A toy quadcopter flies inside a rolling barrel, and this is either end of that barrel, 100,000 a year, which rolls on floors and meets walls at 1 m/s with 3.4 N at its hub. Take the middle of the rim's thickness on the wheel's axis as origin, z outward, in mm: propeller tips reach radius 85 at z 0 and z 18 at radius 52; seven nylon rod fittings stand on radius 102.7, each with a 3.9 collar at z −8.75, a shank tapering from 2.8 to 2.55 and a springy 3.55 barb that catches at z 0.95. At the centre a 5 × 2.5 ball bearing starts at z 33.8 on a 1.98 axle, between a stop at z 32.3 and a 7 wide cap at z 41.95, and the whole must stay within 235 diameter.

It must take endless knocks, so I choose polypropylene, which bends and recovers. The propellers reach past the rim's plane, so the wheel is a dome: a 210 mm rim, with the hub disc 41 mm further out.

To stay light it is an open web 1.5 mm thick. Seven ribs 2.5 mm wide run from the rim to a ring at radius 53, and seven 2 mm spokes go on to the disc. Each rib starts at a rod socket, so the rods' load goes straight into it. Crossings are blended, because sharp corners would tear.

Sockets reach 8 mm inward and taper with the fittings, with 0.1 mm of play and a funnel for the barb. They stay inside the rim's radius, so the wheel rolls on a smooth circle.

The bearing seat is 4.91 mm, 0.09 mm tight on the outer ring, and opens outward from a plain shoulder. The mould then parts along the axle with no slides.

CAD program (build123d, mm):

```python
"""Wheel."""

import math
from build123d import *

LEAD_IN = 0.3
DRAFT = 1
CAGE_R = 105
RIM_X = 72.5
RIM_W = 3
WEB_T = 1.5
WEB_EDGE = 0.45
RODS = 7
ROD_R = 102.7
RIB_W = 2.5
RIB_FOOT_R = 100.2
RIB_CROWN = (77, 26.3)
RING_R = 53
RING_W = 2.3
RING_Z = 39.4
SPOKE_W = 2
NODE_R = 3.5
DISC_R = 11.5
DISC_Z = 41
HUB_D = 7
HUB_IN = 32.5
HUB_OUT = 44
SOCKET_D = 4.2
SOCKET_L = 8
SOCKET_PLAY = 0.1
END_D = 2.8
END_NECK_D = 2.55
END_X = RIM_X - WEB_T / 2 - SOCKET_L
BEARING_D = 5
BEARING_W = 2.5
HUB_SEAT_D = BEARING_D - 0.09
HUB_MOUTH_D = 2.4
HUB_END_T = 1
HUB_RELIEF = (4.2, 0.3)
HUB_FACE = DISC_Z + WEB_T / 2
BEARING_X = RIM_X + HUB_IN + HUB_END_T + HUB_RELIEF[1]
MIN = (Align.CENTER, Align.CENTER, Align.MIN)
MAX = (Align.CENTER, Align.CENTER, Align.MAX)


def lean(length, degrees=DRAFT):
    return length * math.tan(math.radians(degrees))


def polar(radius, degrees):
    return radius * math.cos(math.radians(degrees)), radius * math.sin(math.radians(degrees))


def dome_line(offset):
    """The wheel's section from axis to rim, offset from the middle of its web."""
    knee = (RING_R + RING_W / 2 + NODE_R + 1, RING_Z - 1.4)
    slant = math.radians(38)
    with BuildLine(Plane.XZ, mode=Mode.PRIVATE) as line:
        Line((0, DISC_Z + offset), (DISC_R - 3, DISC_Z + offset))
        Spline((DISC_R - 3, DISC_Z + offset), (RING_R - 8, RING_Z + 0.7 + offset), (knee[0] + 0.3 * offset, knee[1] + offset),
               (RIB_CROWN[0] + offset * math.sin(slant), RIB_CROWN[1] + offset * math.cos(slant)),
               (RIB_FOOT_R - 5 + 0.8 * offset, 7.4 + 0.6 * offset), (RIB_FOOT_R + 0.6 * offset, offset), tangents=[(1, 0), polar(1, -58)])
        Line((RIB_FOOT_R + 0.6 * offset, offset), (CAGE_R, offset))
    return line.edges()


def wheel_windows(outer, middle, bar, inner_blend):
    """A round of openings between a radius and what stays in the middle, parted by bars and blended at every corner."""
    with BuildSketch(Plane.XY.offset(-WEB_T), mode=Mode.PRIVATE) as windows:
        Circle(outer)
        add(middle, mode=Mode.SUBTRACT)
        with PolarLocations(0, RODS):
            Rectangle(CAGE_R, bar, align=(Align.MIN, Align.CENTER), mode=Mode.SUBTRACT)
        inner = [v for v in windows.vertices() if math.hypot(v.X, v.Y) < outer - NODE_R and on_bar(v, bar)]
        fillet(inner, inner_blend)
        fillet([v for v in windows.vertices() if abs(math.hypot(v.X, v.Y) - outer) < 0.01 and on_bar(v, bar)], NODE_R)
    return windows.sketch


def on_bar(vertex, bar):
    return any(abs(abs(vertex.X * sin - vertex.Y * cos) - bar / 2) < 0.01 for cos, sin in (polar(1, k * 360 / RODS) for k in range(RODS)))


def hub_room():
    """The bearing is pressed in by its outer ring, from the outer end down to a shoulder; the bore has no undercut."""
    mouth, relief, seat, floor, shoulder = HUB_MOUTH_D / 2, HUB_RELIEF[0] / 2, HUB_SEAT_D / 2, HUB_IN + HUB_END_T, BEARING_X - RIM_X
    with BuildPart(mode=Mode.PRIVATE) as room:
        with BuildSketch(Plane.XZ):
            Polygon((0, HUB_IN), (mouth + LEAD_IN, HUB_IN), (mouth, HUB_IN + LEAD_IN), (mouth, floor), (relief, floor), (relief, shoulder), (seat, shoulder), (seat, shoulder + BEARING_W),
                    (seat + 0.08, shoulder + BEARING_W + LEAD_IN), (seat + 0.13, HUB_FACE - LEAD_IN), (seat + 0.4, HUB_FACE), (seat + 0.4, HUB_OUT), (0, HUB_OUT), align=None)
        revolve(axis=Axis.Z)
    return room.part


closers = [Edge.make_line((r, 0, z - WEB_T / 2), (r, 0, z + WEB_T / 2)) for r, z in ((0, DISC_Z), (CAGE_R, 0))]
section = Face(Wire([*dome_line(WEB_T / 2), *dome_line(-WEB_T / 2), *closers]))
rib_windows = wheel_windows(CAGE_R - RIM_W, Circle(RING_R + RING_W / 2), RIB_W, NODE_R)
spoke_windows = wheel_windows(RING_R - RING_W / 2, RegularPolygon(DISC_R, RODS), SPOKE_W, 1.5)
with BuildPart() as wheel:
    revolve(section, Axis.Z)
    for windows in (rib_windows, spoke_windows):
        extrude(windows, DISC_Z + 2 * WEB_T, dir=(0, 0, 1), mode=Mode.SUBTRACT)
    flanks = {e for f in wheel.faces() if abs(f.normal_at().Z) < 0.001 for e in f.edges()}
    fillet([e for e in flanks if abs((e % 0.5).Z) < 0.999], WEB_EDGE)
    # Rod sockets, each with a funnel for the barb
    mouth = (END_D + SOCKET_PLAY) / 2
    with PolarLocations(ROD_R, RODS):
        Cone(SOCKET_D / 2 - lean(SOCKET_L, 0.6), SOCKET_D / 2, SOCKET_L + WEB_T / 2, align=MAX)
    with Locations((0, 0, END_X - RIM_X)):
        with PolarLocations(ROD_R, RODS):
            Cone(mouth, (END_NECK_D + SOCKET_PLAY) / 2, SOCKET_L + WEB_T, align=MIN, mode=Mode.SUBTRACT)
            Cone(mouth + LEAD_IN, mouth - LEAD_IN, 4 * LEAD_IN, align=MIN, mode=Mode.SUBTRACT)
    # Hub
    with BuildSketch(Plane.XZ):
        Polygon((0, HUB_IN), (HUB_D / 2 - 0.45, HUB_IN), (HUB_D / 2 - 0.15, HUB_IN + LEAD_IN), (HUB_D / 2, DISC_Z), (0, DISC_Z), align=None)
    revolve(axis=Axis.Z)
    add(hub_room(), mode=Mode.SUBTRACT)

result = wheel.part
```
